This stub axle takes a reducer's torque to a robot's wheel, and to a belt pulley that drives a second wheel. All positions are distances out from the robot's centre plane.

- Reducer: hollow output, 20 mm H7, from 72 to 108 mm.
- Pulley: 20 mm bore, 111 to 137 mm. It rests outward on a loose 10 mm spacer, and must not creep inward.
- Two 6204 bearings: 147 to 161 and 171 to 185 mm.
- Wheel hub: 20 mm bore, 185 to 213 mm, to be clamped against the outer bearing's inner ring.
- All three bores have keyways for 6 x 6 keys.
- Torque 40 N·m, peak 64. Side scrub at the tyre bends the axle with 32 N·m beside the outer bearing. The belt pulls with up to 1.68 kN at the pulley's middle, the reducer with 480 N at 91 mm.
- The outer end sees rain and slurry; 200 a year.

Every bore is 20 mm, so the axle is a 20 mm bar with one collar, 26 mm across, filling the 10 mm between the bearings. The hub is clamped through the outer bearing onto that collar by an M16 thread. The thread's shoulder ends 1 mm inside the hub, so the nut's washer presses the hub and not the axle.

Only the bearing seats are ground tight, 0.01 mm over. The rest is 0.02 under, so pulley and reducer slide on. A circlip groove at 109.5 mm keeps the pulley from creeping.

That groove, 19 mm across, carries the whole torque: 64 N·m gives 48 MPa. The hub's key seat sees about 50 MPa from 32 N·m of bending, the inner bearing's seat 103 MPa from belt and reducer (81 N·m). C45 takes all that, and also the 160 MPa on the hub key's flank if one wheel takes all the peak torque. The axle is zinc plated against slurry.

The model, in FreeCAD:

```python
"""Drive axle."""

import FreeCAD as App
import Part
from FreeCAD import Vector

PITCH = {2: 0.4, 3: 0.5, 4: 0.7, 5: 0.8, 6: 1, 8: 1.25, 16: 2}
B6204 = (20, 47, 14)
PLATE = 3
LEAD_IN, CENTRE_HOLE = 0.5, (3.5, 3)
TIGHT, SLIP = 0.01, 0.02  # on a shaft: k6 under a bearing, g6 under a hub
TUB_W = 292
TUB_IN = TUB_W / 2 - PLATE
HOUSING_LIP = 4
COLLAR_D, COLLAR_L = 26, 10
BEARING_X = (TUB_IN + HOUSING_LIP, TUB_IN + HOUSING_LIP + B6204[2] + COLLAR_L)
HUB_X = BEARING_X[1] + B6204[2]
CLIP_20 = (19, 1.2, 24.2, 4)  # DIN 471: groove, thickness, outside, depth of the lugs
HUB_L = 28
AXLE_THREAD = 16
AXLE_THREAD_L = 26
AXLE_KEY, KEY_SHORT, KEY_LONG = (6, 3.5, 2.8), 22, 32  # DIN 6885: width, depth in shaft, depth in hub
PULLEY_X = 111
PULLEY_W = 26
PULLEY_PLAY = 0.3
PULLEY_CLIP_X = PULLEY_X - PULLEY_PLAY - CLIP_20[1]
DRIVE_AXLE_X = 72
SLEEVE_L = 22
REDUCER_X = 86


def turned(points):
    """A body of revolution about z, from (diameter, z) points."""
    section = [Vector(d / 2, 0, z) for d, z in points]
    face = Part.Face(Part.makePolygon(section + section[:1]))
    return face.revolve(Vector(0, 0, 0), Vector(0, 0, 1), 360)


def key_seat(key, shaft_d, z, length):
    """A round-ended seat in one side of a shaft along z."""
    r, y = key[0] / 2, shaft_d / 2 - key[1]
    low, high = z - length / 2, z + length / 2
    a, b = Vector(-r, y, low + r), Vector(r, y, low + r)
    c, d = Vector(r, y, high - r), Vector(-r, y, high - r)
    seat = Part.Wire([
        Part.Arc(a, Vector(0, y, low), b).toShape(),
        Part.LineSegment(b, c).toShape(),
        Part.Arc(c, Vector(0, y, high), d).toShape(),
        Part.LineSegment(d, a).toShape(),
    ])
    return Part.Face(seat).extrude(Vector(0, key[0], 0))


def axle_keys(start):
    """Middle and length of the hub's key, the pulley's and, on a drive axle, the reducer's, from the robot's centre line."""
    keys = [(HUB_X + HUB_L / 2 - 0.5, KEY_SHORT), (PULLEY_X + PULLEY_W / 2, KEY_SHORT), ((DRIVE_AXLE_X + REDUCER_X + SLEEVE_L) / 2, KEY_LONG)]
    return [key for key in keys if key[0] > start]


start = DRIVE_AXLE_X

d, c, lead = B6204[0], LEAD_IN, 0.75 * PITCH[AXLE_THREAD]
slip, tight, shoulder, collar = d - SLIP, d + TIGHT, HUB_X + HUB_L - 1, BEARING_X[0] + B6204[2]
end, groove_end = shoulder + AXLE_THREAD_L, PULLEY_CLIP_X + CLIP_20[1] + 0.1
shaft = turned([(0, start + CENTRE_HOLE[1]), (CENTRE_HOLE[0], start), (slip - 2 * c, start), (slip, start + c),
                (slip, PULLEY_CLIP_X), (CLIP_20[0], PULLEY_CLIP_X), (CLIP_20[0], groove_end), (slip, groove_end), (slip, BEARING_X[0] - 1), (tight, BEARING_X[0]), (tight, collar),
                (COLLAR_D, collar), (COLLAR_D, BEARING_X[1]), (tight, BEARING_X[1]), (tight, HUB_X - 1), (slip, HUB_X), (slip, shoulder - c),
                (slip - 2 * c, shoulder), (AXLE_THREAD, shoulder), (AXLE_THREAD, end - lead),
                (AXLE_THREAD - 2 * lead, end), (CENTRE_HOLE[0], end), (0, end - CENTRE_HOLE[1])])
for middle, length in axle_keys(start):
    shaft = shaft.cut(key_seat(AXLE_KEY, d, middle, length))

result = shaft
Part.show(result)
```
